Bearing for the side hinge of a leg prosthesis, two to a limb, 600 a year.

It sits fast in the upper bar's steel head and turns on a hardened stud of 13.95 mm diameter. The head is 3.8 mm thick at the bearing and can be bored up to 18 mm. Taking the head's inner face as zero, the lower bar's head lies 1 mm further in; the two steel faces must never rub. A stop shoulder on the lower head starts at a radius of 13.5 mm and sweeps round the bearing. On the outer face a thrust washer, 26 mm across, must bear on the steel head alone.

The worst radial load is 2.3 kN, with the knee straight and at rest. In walking the joint swings to and fro, greased but unsealed. The hinge's end play depends on this part, so whatever sets the gap must be accurate to 0.04 mm.

Two jobs meet here: a journal bearing, and a spacer between two steel faces. One flanged bush in phosphor bronze does both, turned from bar and reamed once it is in the head.

The flange is 1 mm thick and fills the gap. At 26 mm across it gives the heads a broad sideways bearing and still passes the stop shoulder by 0.5 mm.

The barrel is pressed into a 17 mm bore with 0.04 mm of interference, which leaves a wall of 1.5 mm round the 14 mm hole. Pressing closes so thin a barrel by about 0.03 mm, which would take more than half of the stud's 0.05 mm of play. So the hole is turned 0.2 mm small and reamed to 14 mm after pressing. The barrel is 3.6 mm long in a 3.8 mm head, so its end stays 0.2 mm below the face and the washer touches only steel.

The flange lengthens the bearing too. Less the 0.4 mm chamfer at its mouth, 4.2 mm carries load: 2.3 kN / (14 x 4.2) = 39 MPa. That is high for a running bearing, but this load comes at rest.

The part in build123d (millimetres):

```python
"""Knee bush."""

from build123d import *

HINGE_GAP = 1
STUD_D = 14  # the hole as reamed in the head; it is turned to 13.8
KNEE_BUSH_D, KNEE_BUSH_L = 17, 3.6  # its flange lies between the two heads
THRUST_D = 26
PRESS = 0.04
LEAD_IN = 0.4


def lead_in(places, d, size=LEAD_IN):
    """Chamfers the mouths of holes; each place's z points out of its hole."""
    with Locations(*places):
        Cone(d / 2, d / 2 + 2 * size, 2 * size, mode=Mode.SUBTRACT)


def turned(profile):
    """The face inside the outline [(radius, z)], to be revolved about z."""
    with BuildSketch(Plane.XZ) as half:
        Polygon(*profile, align=None)
    return half.sketch


def bush_profile(d, length, flange_d, flange_t):
    """The outside of a flanged bush that is pressed into a bore of diameter d."""
    r = (d + PRESS) / 2
    return [(r - LEAD_IN / 2, length), (r, length - LEAD_IN), (r, 0), (flange_d / 2, 0), (flange_d / 2, -flange_t)]


def flanged_bush(bore, d, length, flange_d, flange_t):
    with BuildPart() as bush:
        revolve(turned([(bore / 2, length), *bush_profile(d, length, flange_d, flange_t), (bore / 2, -flange_t)]), Axis.Z)
        lead_in([Pos(0, 0, -flange_t) * Rot(180, 0, 0)], bore)
    return bush.part


KNEE_BUSH = (STUD_D, KNEE_BUSH_D, KNEE_BUSH_L, THRUST_D, HINGE_GAP)

result = flanged_bush(*KNEE_BUSH)
```
